An outdoor insulating cabinet, IP65 and IK10, needs 8,000 front doors a year that hang on either side, within 500 x 1000 mm and 29 mm deep at the edges. From the centre of the outer face, a 24 mm wide foam gasket follows a 374 x 868 mm rectangle and pushes with 990 N; hinge axes stand 240 mm right and 13 mm behind at 0 and ±390 mm, their 35 mm long stops passing through the edge as the door opens and their door leaves screwed 16 mm inboard, 18.5 mm up and down; the handle line is 227 mm left, with screws at 0 and ±121 mm, 8 mm slider posts sweeping from 25 to 76 mm, and rod guides 60 mm above and below ±195 and ±390 mm. Leaves and guides seat 15.5 mm behind the face, and the door carries 150 N and takes 100 N on its open edge.

Hinges and lock hold only the two long edges, yet the gasket also pushes on top and bottom, each with 990 x 374 / 2484, about 150 N. Six cross ribs, 32 mm high, carry that to the sides.

The door is compression moulded in SMC, which insulates and stands weather: a tray of 498 x 988 x 25 mm with a 4 mm wall. Ribs, bosses and holes all lie along the pull, so the core forms them without drilling.

Two ribs 6 mm high make the gasket's track. The handle's screw holes and slots lie outside it and need no seals. Fourteen bosses carry hinge leaves and rod guides, and their blind pilots leave 5 mm of face.

There are two slider slots, mirrored about mid-height, because the door is turned over for the other hand and the handle then needs the second one. Three notches, 40 mm long, let the hinges through the rim.

The part in CadQuery (millimetres):

```python
"""Door."""

from math import radians, sqrt, tan
import cadquery as cq

WIDTH = 500
HEIGHT = 1000
WALL, RIB, DRAFT = 4, 2.8, 1
CORNER_R = WALL / 2
LEAN = tan(radians(DRAFT))
SEAM_Z = 70
FRAME = 65
STATIONS = (-390, -195, 0, 195, 390)  # heights of hinges and locks, from mid-height
HINGE_STATIONS, LOCK_STATIONS = STATIONS[::2], STATIONS[:2] + STATIONS[3:]
DOOR_PILOT = 3.5
DOOR_CLEAR = 4.8
DOOR_DEEP = 10.5
DOOR_WIDTH, DOOR_HEIGHT, DOOR_DEPTH, DOOR_EDGE = 498, 988, 25, 5
BEVEL, BEVEL_ANGLE = 42, 3
GASKET_X, GASKET_Y = WIDTH / 2 - FRAME + WALL / 2, HEIGHT / 2 - SEAM_Z + WALL  # from the door's centre to the gasket's middle line
GASKET_WIDTH = 24
TRACK_HEIGHT = 6
CROSS_RIBS, CROSS_PITCH, CROSS_HEIGHT, CROSS_ROOT = 6, 164, 32, 3.6
BOSS_D, BOSS_Z = 11, -15.5
HINGE_X = 240
HINGE_Z = -13
STOP_LENGTH = 35
LEAF_HOLES = [(-16, -18.5), (-16, 18.5)]
LEAF_HEEL = 30
NOTCH_LENGTH, NOTCH_CLEAR = STOP_LENGTH + 5, 6.5  # the notch's floor passes the axis at this distance, and backs the door leaf's toes
HANDLE_X = -227
HOUSING_SCREWS = (-121, 121)
BASE_SCREW = 0
HANDLE_SCREWS = (*HOUSING_SCREWS, BASE_SCREW)
SLIDER_PIN = (77, 11)
ELBOW_PIN = (42, 16)
BASE_PIN = (9, 6.5)
POSTS = (52, 72)
POST_D = 8
LIFT = 35
ARM = (cq.Location((0, 0, 0), (0, 0, 1), -LIFT) * cq.Location(cq.Vector(*ELBOW_PIN) - cq.Vector(*SLIDER_PIN))).toTuple()[0]
LINK = cq.Vector(*ELBOW_PIN) - cq.Vector(*BASE_PIN)
STROKE = SLIDER_PIN[0] + ARM[0] - BASE_PIN[0] - sqrt(LINK.Length**2 - (SLIDER_PIN[1] + ARM[1] - BASE_PIN[1]) ** 2)
SLOT_Y, SLOT_LENGTH = (sum(POSTS) - STROKE) / 2, POSTS[1] - POSTS[0] + STROKE + POST_D  # what the slider's posts sweep
GUIDE_OFFSET = 60
GUIDES = [y + offset for y in LOCK_STATIONS for offset in (-GUIDE_OFFSET, GUIDE_OFFSET)]  # one above and one below each lock station


def prism(length, width, height, corner=0, at=(0, 0, 0), draft=DRAFT):
    """A block that stands on `at`, or hangs from it if its height is negative, and narrows by the draft."""
    plane = cq.Plane(at, (1, 0, 0), (0, 0, 1 if height > 0 else -1))
    if not corner:
        profile = cq.Workplane(plane).rect(length, width)
    elif 2 * corner == length == width:
        profile = cq.Workplane(plane).circle(corner)
    else:
        rounded = cq.Sketch().rect(length, width).vertices().fillet(corner).reset()
        profile = cq.Workplane(plane).placeSketch(rounded)
    return profile.extrude(abs(height), taper=draft)


def post(d, height, at=(0, 0, 0)):
    return prism(d, d, height, d / 2, at)


def slab(inset):
    """The outer shape of a panel, or the room in it."""
    end, drop = DOOR_HEIGHT / 2, BEVEL * tan(radians(BEVEL_ANGLE))
    points = [
        (-end, -DOOR_DEPTH),
        (end, -DOOR_DEPTH),
        (end, -drop - inset),
        (end - BEVEL, -inset),
        (BEVEL - end, -inset),
        (-end, -drop - inset),
        (-end, -DOOR_DEPTH),
    ]
    profile = cq.Sketch().polygon(points).vertices(">Y").fillet(100).reset()
    body = (
        cq.Workplane("YZ", origin=(-WIDTH / 2, 0, 0))
        .placeSketch(profile)
        .extrude(WIDTH)
        .intersect(prism(DOOR_WIDTH - 2 * inset, DOOR_HEIGHT - 2 * inset, DOOR_DEPTH + 1, DOOR_EDGE + 1.5 - inset, (0, 0, -DOOR_DEPTH)))
    )
    rim = body.faces().filter(lambda face: abs(face.normalAt().z) < 0.1)
    return rim.edges().filter(lambda edge: edge.Center().z > -drop - inset - 1).fillet(max(DOOR_EDGE - inset, CORNER_R))


def ring(offset, width, height, z=-WALL):
    """A rib that hangs from z and runs round the opening, offset from the gasket's middle line."""
    outer, inner = offset + width / 2, offset - width / 2 + height * LEAN
    rib = prism(2 * (GASKET_X + outer), 2 * (GASKET_Y + outer), -height, max(5 + outer, 3), (0, 0, z))
    return rib.cut(prism(2 * (GASKET_X + inner), 2 * (GASKET_Y + inner), height, max(5 + inner, 3), (0, 0, z - height)))


def panel():
    track = (GASKET_WIDTH + RIB) / 2 + 0.1
    # the gasket's track, and ribs
    ribs = ring(-track, RIB, TRACK_HEIGHT + 1, 1 - WALL).union(ring(track, RIB, TRACK_HEIGHT + 1, 1 - WALL))
    for x in (-60, 60):
        ribs = ribs.union(prism(RIB, 2 * (GASKET_Y - track), -TRACK_HEIGHT, 0, (x, 0, 1 - WALL)))
    for i in range(CROSS_RIBS):
        y = (i - (CROSS_RIBS - 1) / 2) * CROSS_PITCH
        ribs = ribs.union(prism(2 * (GASKET_X - track), CROSS_ROOT, -CROSS_HEIGHT - 1, 0, (0, y, 1 - WALL)))
    # the edges where the ribs stand on the inside of the panel's face
    x, y = GASKET_X + track + RIB / 2, GASKET_Y + track + RIB / 2
    roots = cq.selectors.BoxSelector((-x, -y, -WALL - 0.1), (x, y, -WALL + 0.1))
    return slab(0).cut(slab(WALL)).union(ribs).edges(roots).fillet(CORNER_R)


def notches():
    """Openings for the hinges in the door's rim; both ends of each pin stay behind the rim, out of reach."""
    return [prism(20, NOTCH_LENGTH, DOOR_DEPTH + HINGE_Z + NOTCH_CLEAR, 0, (DOOR_WIDTH / 2, y, -DOOR_DEPTH), 3) for y in HINGE_STATIONS]


def is_boss_root(edge):
    """Whether a boss, heel or collar meets the inside of the door's face here; the straight edges near the ends are the bevel's."""
    center = edge.Center()
    return (
        abs(center.z + WALL) < 0.1
        and 206 < abs(center.x) < 240
        and (edge.geomType() != "LINE" or abs(center.y) < 440)
    )


leaf_bosses = [(HINGE_X + x, y + v) for y in HINGE_STATIONS for x, v in LEAF_HOLES]
bosses, slots = leaf_bosses + [(HANDLE_X, y) for y in GUIDES], [(HANDLE_X, SLOT_Y), (HANDLE_X, -SLOT_Y)]
heel = LEAF_HEEL + LEAF_HOLES[0][0]

door = panel()
for notch in notches():
    door = door.cut(notch)

stands = cq.Workplane("XY")
for x, y in leaf_bosses:  # ribs under the heels of the door leaves
    stands = stands.add(prism(heel, WALL, BOSS_Z + WALL - 1, 0, (x - heel / 2, y, 1 - WALL)).union(post(BOSS_D, BOSS_Z + WALL - 1, (x, y, 1 - WALL))))
for y in GUIDES:
    stands = stands.add(post(BOSS_D, BOSS_Z + WALL - 1, (HANDLE_X, y, 1 - WALL)))
for x, y in slots:  # collared slots for the slider, one for each hand of the door
    stands = stands.add(prism(POST_D + 9, SLOT_LENGTH + 11, BOSS_Z + WALL - 1, 6, (x, y, 1 - WALL)))
door = door.union(stands).edges().filter(is_boss_root).fillet(CORNER_R)

door = door.cut(cq.Workplane("XY", origin=(0, 0, BOSS_Z)).pushPoints(bosses).circle(DOOR_PILOT / 2).extrude(DOOR_DEEP))
for x, y in slots:
    door = door.cut(prism(POST_D + 2, SLOT_LENGTH + 4, -BOSS_Z, 3, (x, y, BOSS_Z)))
door = door.cut(cq.Workplane("XY").pushPoints([(HANDLE_X, y) for y in HANDLE_SCREWS]).circle(DOOR_CLEAR / 2).extrude(-DOOR_DEPTH))

result = door
```
